Two batteries of 17.5 kg, each 178 x 174 mm, ride in a pallet truck's lifting carriage on this floor. From the centre line and the heel plate's rear face, they are centred 147 mm to either side and 96 back. Under each, two screw heads 13 mm across and 8 high must locate it one way round: at x 100 and 194 on the left, −194 and −100 on the right, 136 and 76 back in that order. Side plates stand at x ±243. A ram 66 mm across rises 173 back, and its foot pin reaches up to 34.5 from the centre line. Uprights at x ±38 to 50 bring its 21.4 kN in from above; ribs in line below take it on. A switch face at x −120, 195 back, senses the edge within 4 mm. The chassis wall is 208 back; fingers need 25 mm at the sides. Sensor leads climb the heel plate's middle. 200 a year.

The floor can stay a flat plate, because uprights and ribs stand in line and the ram's pull goes straight through it. It is laser cut from S355 and welded in.

Eight millimetres is the height of the locating screw heads, so they drop into 14 mm holes without standing out below. Their uneven pattern makes a battery turned round sit high, and the fitter sees it.

A notch 88 mm wide lets the ram through, with 9.5 mm beside the foot pin and 11 beside the barrel. Its end stays 12 mm clear of the barrel.

The edge lies 183 mm back at the sides, for the finger gap. Between the notch and x 140 it runs out to 193 mm, which puts it 2 mm from the switch, half the sensing range. A 44 mm wide cut-out at the heel plate passes the leads.

The part in CadQuery (millimetres):

```python
"""Battery tray.

x = 0 is the centre line, with the left at +x. The heel plate's rear face is y = -22, and back is towards -y. The underside is z = 200.
"""

import cadquery as cq

BACK_Y = -242  # the chassis wall's face away from the tray
WALL_T = 12
WALL_BACK = BACK_Y + WALL_T
HEEL_Y = -12
HEEL_T = 10
LUG_FRONT = -220
CARRIAGE_FRONT = WALL_BACK + 25  # ISO 13854 gap for fingers
HEEL_IN = HEEL_Y - HEEL_T
CHEEK_X = 243
BATTERY_TRAY_Z = 200
BATTERY_TRAY_T = 8
COLUMN_X = 38
COLUMN_T = 12
COLUMN_MID = COLUMN_X + COLUMN_T / 2
BATTERY_AT = (147, -118)
BATTERY_PEGS = [(-47, -40), (47, 20)]
TRAY_FRONT = LUG_FRONT + 5
SIDES = (1, -1)


def both(half):
    """A symmetric outline from its half."""
    return half + [(-x, y) for x, y in half[::-1]]


plan = cq.Workplane("XY", origin=(0, 0, BATTERY_TRAY_Z))

tray = (
    plan.polyline(both([(COLUMN_MID, -150), (COLUMN_MID, TRAY_FRONT), (140, TRAY_FRONT), (150, CARRIAGE_FRONT), (CHEEK_X, CARRIAGE_FRONT), (CHEEK_X, HEEL_IN)]))
    .close()
    .extrude(BATTERY_TRAY_T)
    .edges("|Z")
    .filter(lambda e: abs(e.Center().x) < COLUMN_MID + 1 and e.Center().y > TRAY_FRONT + 1)
    .fillet(10)
)

# two screw heads under each battery drop in, one way round only
x, y = BATTERY_AT
pegs = plan.pushPoints([(s * x + u, y + v) for s in SIDES for u, v in BATTERY_PEGS]).circle(14 / 2).extrude(BATTERY_TRAY_T)
tray = tray.cut(pegs)

pocket = plan.center(0, HEEL_IN).rect(44, 60).extrude(BATTERY_TRAY_T).edges("|Z").fillet(10)
tray = tray.cut(pocket)

result = tray
```
